An installer takes this panel off to reach the load cables of a floor-standing cabinet, and puts it back so that it seals to IP54.

- The frame behind it is 980 wide, from 100 to 1,700 above the floor, with M6 threads at x ±474 from the middle and heights of 245, 562, 1,238 and 1,555.
- Spacers at the screws hold the sheet's inner face 8.5 off the frame.
- A foam frame, 932 x 1,552 outside and 13 thick, is glued to its inner face.
- Just inside the foam, two rails 50 deep and two stiles 30 deep are welded to the sheet. These angles of 1.5 mm steel, 3 kg together, carry the foam's push to the screws.
- An M6 stud, welded to the inner face, takes an earth strap from the frame.
- The roof's top surface lies at 1,704.5; the panel must cover its rear edge.
- The feet stand 5 proud of the frame, up to a height of 100.
- One person lifts it: at most 25 kg.
- Indoors, dusty and splashed; 300 a year.

At 984 x 1,604 the panel is large, and its weight decides the sheet. In 1.5 mm steel it comes to about 19 kg, and to 22 with its angles; 2 mm would bring that to 28, over the limit. It is laser cut and folded, and painted once the angles and the earth stud are welded on, with the stud masked: on nylon spacers and foam, only the strap bonds the panel surely to the frame.

All four edges are folded forward by 9 mm. That stiffens them and hides the foam, and still stops 1 mm short of the frame, so the spacers alone set the squeeze: 13 to 8.5 mm, or 35%. Across the top and bottom the screws stand 948 mm apart, and there the folds alone would bow and let the foam go slack; the welded rails hold the sheet down. The folds end 3 mm short of each corner, so that they don't collide in the press brake.

The panel runs from 102 to 1,706 mm. The lower edge clears the feet by 2 mm, and the upper fold lies just over the level of the roof.

The eight holes are 6.6 mm for M6. They lie outside the foam, so water that gets past a screw head stays outside the seal.

The model, in FreeCAD:

```python
"""Back panel. The origin is the middle of its outer face, 904 above the floor; y points up and z to the rear."""

import FreeCAD as App
import Part
from FreeCAD import Vector

BOTH = (-1, 1)
CLEAR = {3: 3.4, 4: 4.5, 5: 5.5, 6: 6.6, 8: 9, 10: 11, 12: 13.5}
HEIGHT = 1600
FOOT = 100
SHEET = 1.5
FRAME_Z = FOOT + HEIGHT / 2
PANEL_HEIGHT, PANEL_Z, PANEL_FOLD = 1604, 904, 9
BACK_WIDTH, BACK_SCREW_X, BACK_SCREW_Z = 984, 474, (-655, -338, 338, 655)


def rounds(diameter, z, places=((0, 0),)):
    """Cylinders square to the XY plane, between two heights."""
    return [Part.makeCylinder(diameter / 2, z[1] - z[0], Vector(x, y, z[0])) for x, y in places]


def block(width, length, z, radius):
    """A centred block between two heights, with its two long top edges along y rounded."""
    box = Part.makeBox(width, length, z[1] - z[0], Vector(-width / 2, -length / 2, z[0]))
    edges = [e for e in box.Edges
             if abs(e.CenterOfMass.z - z[1]) < 0.01 and abs(abs(e.CenterOfMass.x) - width / 2) < 0.01]
    return box.makeFillet(radius, edges)


def folded(width, length, fold, thickness):
    """Sheet with its face on z = 0 and two edges along y folded toward -z, with bends of inside radius thickness."""
    outer = block(width, length, (-fold, 0), 2 * thickness)
    inner = block(width - 2 * thickness, length, (-fold, -thickness), thickness)
    return outer.cut(inner)


def tray(width, height, fold, thickness):
    """A panel with its face on z = 0 and four edges folded toward -z, with relieved corners."""
    bend = 2 * thickness
    sides = folded(width, height - 2 * bend, fold, thickness)
    ends = folded(height, width - 2 * bend, fold, thickness).rotated(Vector(0, 0, 0), Vector(0, 0, 1), 90)
    return sides.fuse(ends).removeSplitter()


panel = tray(BACK_WIDTH, PANEL_HEIGHT, PANEL_FOLD, SHEET)
screws = [(s * BACK_SCREW_X, FRAME_Z + z - PANEL_Z) for s in BOTH for z in BACK_SCREW_Z]
panel = panel.cut(rounds(CLEAR[6], (-SHEET, 0), screws))

result = panel
Part.show(result)
```
